Each hull of an electric carrier has its power electronics above the drive motors. Design the base that holds them; one design must serve both hulls. Datum: above the axle's middle; x away from the vehicle's centre, y across.

It is screwed to M6 weld nuts in two cross ribs at (±104, ±185). Free room: x from -130 to 330, y from -230 to 230. In the front hull the fuel tank's steel well lies 5 mm under the tray, from x = 119 outward; nuts and screw ends must stay clear of it. Supply cables arrive from negative x. The brake leads come up from below near x = 12, y = ±140, through grommets for 16 mm holes in 6 mm plate.

To mount:

- distribution block, 370 x 50 mm, 1.1 kg, two M5 screws 350 mm apart;
- inverter, 2.6 kg, four M5 on 125 x 216 mm;
- controller board, six M3 standoffs on 80 mm pitch, two rows 80 mm apart;
- relay, two M5 screws 84 mm apart, rear hull only.

Cables need tying down; the ground is rough. The supply and motor leads are tied to a separate frame, on M6 standoffs that also hold the tray down; the tray takes the brake, stop-button and charging leads. 60 a year.

Only about 4 kg of units rests on this tray, so strength doesn't set its thickness; the threads and grommets do. In 6 mm plate an M5 screw gets 6 mm of thread, the M3 standoffs get twice their diameter, and no loose nuts are needed underneath. Through the units' 5 mm feet, M5 x 12 screws end 1 mm below the plate, 4 mm clear of the tank's well; M5 x 16 would touch it. I choose aluminium 6061-T6, which is light and spreads the inverter's heat. It is laser-cut flat and tapped in a jig. The M3 tapping holes are drilled there too: at 2.5 mm they are under half the plate's thickness, too small for a clean laser cut.

The plate is 425 x 400 mm, from x = -115 to 310, with 8 mm corners. The units follow the current: the distribution block at x = -30, where the cables arrive, then the inverter at 105, then board and relay at 255. This keeps the heavy leads short and leaves the lightest units for the far end, which overhangs the rib most.

The rib holes are 7.5 mm for M6, to allow for welded ribs. Pairs of 6 mm holes, 12 mm apart, leave bridges for cable ties. The relay's holes are cut in every tray, so both hulls take the same one.

The model, in build123d:

```python
"""Equipment tray."""

import math
from build123d import *

RIB_SCREW_X = 104
TRAY_X = (-115, 310)
TRAY_HALF = 200
TRAY_T = 6
GROMMET_AT = (12, 140)
BRAKE_TIE_X = 140
STOP_TIE_X = 255
TRAY_TIE_Y = 170
CHARGE_TIE = (-78, 120)
TIE_PITCH = 12
BUS_X = -30
INVERTER_X = 105
BOARD_X = 255
BOARD = (170, 90, 1.6)
RELAY, RELAY_AT = (70, 30, 28), (255, 108)


def polar(r, degrees):
    return (r * math.cos(math.radians(degrees)), r * math.sin(math.radians(degrees)))


def bolt_circle(pcd, count, first=0):
    return [polar(pcd / 2, first + 360 * k / count) for k in range(count)]


def grid(xs, ys):
    return [(x, y) for x in xs for y in ys]


def across(p):
    """The same point on the other side of the middle plane."""
    return (p[0], -p[1], *p[2:])


def both_sides(half):
    return [*half, *(across(p) for p in reversed(half))]


def plate(outline, thickness, plane=Plane.XY, rounded=0):
    with BuildPart() as blank:
        with BuildSketch(plane) as face:
            Polygon(*outline, align=None)
            if rounded:
                fillet(face.vertices(), rounded)
        extrude(amount=thickness, dir=plane.z_dir)
    return blank.part


def holes(d, spots, low, high, plane=Plane.XY):
    """Plain holes in the piece that is being built, between two heights above a plane."""
    with Locations(*[plane.location * Pos(x, y, (low + high) / 2) for x, y in spots]):
        Cylinder(d / 2, abs(high - low), mode=Mode.SUBTRACT)


TRAY_BOLTS = grid((-RIB_SCREW_X, RIB_SCREW_X), (-TRAY_HALF + 15, TRAY_HALF - 15))
BUS_FEET = grid([0], (-175, 175))
INVERTER_FEET = grid((-60, 65), (-108, 108))
BOARD_HOLES = grid((5 - BOARD[0] / 2, 0, BOARD[0] / 2 - 5), (5 - BOARD[1] / 2, BOARD[1] / 2 - 5))
BOARD_PLANE = Plane((BOARD_X, 0, 0), (0, 1, 0), (0, 0, 1))
GROMMETS = both_sides([GROMMET_AT])
TRAY_FEET = [(x + u, v) for x, feet in ((BUS_X, BUS_FEET), (INVERTER_X, INVERTER_FEET)) for u, v in feet]
RELAY_FEET = bolt_circle(RELAY[0] + 14, 2)
RELAY_BOLTS = [(RELAY_AT[0] + x, RELAY_AT[1] + y) for x, y in RELAY_FEET]


def tie_holes(spot, turn):
    """Two holes that leave a bridge for a cable tie."""
    return [(spot[0] + x, spot[1] + y) for x, y in bolt_circle(TIE_PITCH, 2, turn)]


with BuildPart() as tray:
    add(plate(both_sides(grid(TRAY_X, [TRAY_HALF])), TRAY_T, rounded=8))
    holes(7.5, TRAY_BOLTS, 0, TRAY_T)
    holes(16, GROMMETS, 0, TRAY_T)
    holes(5, TRAY_FEET + RELAY_BOLTS, 0, TRAY_T)
    holes(6, both_sides(tie_holes((BRAKE_TIE_X, TRAY_TIE_Y), 90) + tie_holes((STOP_TIE_X, TRAY_TIE_Y), 0) + tie_holes(CHARGE_TIE, 0)), 0, TRAY_T)
    holes(3, BOARD_HOLES, 0, TRAY_T, BOARD_PLANE)

result = tray.part
```
